Two door leaves close the drum bay of an exhausted chemical cabinet. Each needs a seal along its top, bottom and hinge side. The edge where the leaves meet has a seal of its own.

A leaf is 376 mm wide and 1390 high. Its corners have a 35 mm radius on the hinge side and are square at the meeting edge. The leaves are mirror images, 2 mm apart when shut, but we would like to stock one seal for both.

Shut, the leaf's outer 14 mm overlap a ledge in the cabinet's front, with 2 mm between the leaf's flat inner face and the ledge. The seal goes into that gap, on the leaf, and mustn't show in the doorway.

The doors are shut by hand and opened at every drum change. Fumes of acids, ammonia and peroxide reach the seal at 15 to 35 °C. At two per cabinet we need 40 a year.

The seal has to fill a 2 mm gap under hand force, so it must be soft. I use EPDM sponge, 3 mm thick and self-adhesive. Closing squeezes it by 1 mm, which is also what it has in hand for uneven sheet.

It is cut by laser as one C-shaped piece, 375 x 1388 mm. Strips would leave joints at the corners, where fumes could pass. At 40 a year a laser also saves the price of a cutting die.

The band is 8 mm wide and starts 1 mm inside the leaf's edge, with corners of 34 mm outside and 26 mm inside to follow the leaf. Of the 14 mm overlap, 5 mm are left on the doorway's side, so the band stays out of the doorway and fully on its ledge.

Top and bottom are alike. Turned end for end, with the adhesive still toward the door, the same piece fits the other leaf.

The part in CadQuery (millimetres):

```python
"""Drum door gasket, as it lies on the left leaf, seen from outside with y up.

The origin is midway between the two leaves, 1 mm beyond this leaf's meeting edge,
and at half its height. The adhesive face is at z = 3.
"""

import cadquery as cq


def span(pair):
    return pair[1] - pair[0]


DOOR_GAP = 2
DOOR_R = 35
SPONGE = 3
GASKET_WIDTH = 8
DRUM_DOOR_X, DRUM_DOOR_Z = (32, 786), (436, 1826)


def slab(width, height, thickness, r):
    """A rectangle with corner radius r, extruded up from z = 0."""
    return (
        cq.Workplane("XY")
        .box(width, height, thickness, centered=(True, True, False))
        .edges("|Z")
        .fillet(r)
    )


us = DRUM_DOOR_X
vs = DRUM_DOOR_Z
r = DOOR_R
half = True

width, height = span(us) - 2, span(vs) - 2

part = slab(width, height, SPONGE, r - 1).cut(
    slab(width - 2 * GASKET_WIDTH, height - 2 * GASKET_WIDTH, SPONGE, r - 1 - GASKET_WIDTH)
)
if half:
    part = part.cut(
        cq.Workplane("XY", origin=(-DOOR_GAP / 2, 0, 0))
        .box(width, height, SPONGE, centered=(False, True, False))
    )

result = part
```
